One board carries the glass, lamps and wiring of a vanity mirror. x is to the right from the centreline, seen from the front; h is from the top of the plinth's core, 3.5 mm below its mirrored top.

- Frame rebates, 15 deep, end at x = ±502.5, h = 12 and 749.5.
- Glass is bonded in front. All else comes from behind.
- Lamp holders, 26 mm across: x = 0, ±159, ±318, ±477 at h = 720; x = ±477 at h = 140, 285, 430, 575. Each flange has two screws 40 apart, on a line rising 60° to the right.
- Other screws: x = 350, 362, 382, 420 at h = 165; x = 439 at h = 160. All are 2.5 mm, up to 10 deep.
- Support blocks up to h = 298: 8 mm dowels, 11 deep, at x = ±300, h = 94 and 222.
- A 42 mm square socket body reaches in from the right to x = 468 at h = 191.5, and 7 mm into the board.
- Push: 200 N at the top. 600 a year.

All the hardware comes from behind, so the board lies face down and every cut is made from its rear face in one set-up.

It is raw 15 mm MDF, 1,005 x 737.5 mm, filling the frame's rebates. The push bends it most just above the support blocks: 200 N x 465 mm = 93 N·m. Even without help from the frame, and less two lamp holes, that is 2.6 MPa on average across the width. It is higher close to the blocks, which is to be tested.

Fifteen 27 mm holes pass the holders with 0.5 mm clearance all round; the flanges' screws take the torque of a bulb being turned. All 35 small screws get 1.8 mm pilots, 11 deep, which stop short of the glass side.

The dowel holes are 12 deep and leave 3 mm. A notch in the right edge, 46 high and 40 deep, clears the socket body by 2 mm above and below.

The model, in FreeCAD:

```python
"""Carrier. Lies face down, so its x runs to the left."""

import math
import FreeCAD as App
import Part
from FreeCAD import Vector

BOARD = 18
THIN = 15
CLAD_GLASS = 3
BED = 0.5
CLAD = CLAD_GLASS + BED
GROOVE = 6
CORNER = 4
DOWEL_D = 8
FACE_BORE = 12
SMALL_PILOT = 1.8
SMALL_L = 11
MIRROR_W = 1036
MIRROR_H = 765
FRAME_W = MIRROR_W - 2 * CLAD
FRAME_H = MIRROR_H - CLAD
LEDGE = BOARD - GROOVE  # what a rebate leaves of a rail
CARRIER_W, CARRIER_H = FRAME_W - 2 * LEDGE, FRAME_H - 2 * LEDGE
SUPPORT_X = 300
BLOCK_L = 280
BLOCK_DOWELS = (-64, 64)
BLOCK_AT = BOARD + BLOCK_L / 2
CARRIER_DOWELS = [(s * SUPPORT_X, BLOCK_AT + h) for s in (-1, 1) for h in BLOCK_DOWELS]
ACROSS, DOWN, LAMP_DX, LAMP_DH, LAMP_LOW = 7, 5, 159, 145, 140
LAMP_X, COLUMN = LAMP_DX * (ACROSS - 1) / 2, [LAMP_LOW + k * LAMP_DH for k in range(DOWN)]
LAMPS = [(LAMP_X, h) for h in COLUMN[:-1]] + [(LAMP_X - k * LAMP_DX, COLUMN[-1]) for k in range(ACROSS)]
LAMPS += [(-LAMP_X, h) for h in COLUMN[-2::-1]]
HOLDER_HOLE = 27
EAR_R = 20
EAR_TURN = 60
PLATE_SEAM = 155
PLATE_HIGH = 228
SOCKET_AT = (PLATE_SEAM + PLATE_HIGH) / 2
NOTCH, NOTCH_AT = (80, 46), (-CARRIER_W / 2, SOCKET_AT)  # centred on the carrier's edge, for the socket
JUNCTION = (378, 165)
STRIP_X = 22
POLE = 12
DIMMER_X = -23
LUG_X = 19
FLOOR_HOLES = [(x + s * a, 0) for x, a in ((STRIP_X, POLE / 2), (DIMMER_X, LUG_X)) for s in (-1, 1)]  # for the screws of the terminal strip and the dimmer, which also hold the junction box that these sit in
CLAMP = (448, 160)
CLAMP_SCREW = 9
CARRIER_PILOTS = [(x - JUNCTION[0], JUNCTION[1] + y) for x, y in FLOOR_HOLES] + [(CLAMP_SCREW - CLAMP[0], CLAMP[1])]
CARRIER_PILOTS += [(s * EAR_R * math.cos(math.radians(EAR_TURN)) - x, h - s * EAR_R * math.sin(math.radians(EAR_TURN))) for x, h in LAMPS for s in (-1, 1)]


def holes(points, diameter, depth):
    return [Part.makeCylinder(diameter / 2, depth, Vector(x, y, -depth)) for x, y in points]


notch = Part.makeBox(NOTCH[0], NOTCH[1], THIN, Vector(NOTCH_AT[0] - NOTCH[0] / 2, NOTCH_AT[1] - NOTCH[1] / 2, -THIN))
upright = [e for e in notch.Edges if e.BoundBox.ZLength > THIN / 2]
notch = notch.makeFillet(2 * CORNER, upright)

carrier = Part.makeBox(CARRIER_W, CARRIER_H, THIN, Vector(-CARRIER_W / 2, (FRAME_H - CARRIER_H) / 2, -THIN))
carrier = carrier.cut(
    [notch]
    + holes(LAMPS, HOLDER_HOLE, THIN)
    + holes(CARRIER_PILOTS, SMALL_PILOT, SMALL_L)
    + holes(CARRIER_DOWELS, DOWEL_D, FACE_BORE)
)

result = carrier
Part.show(result)
```
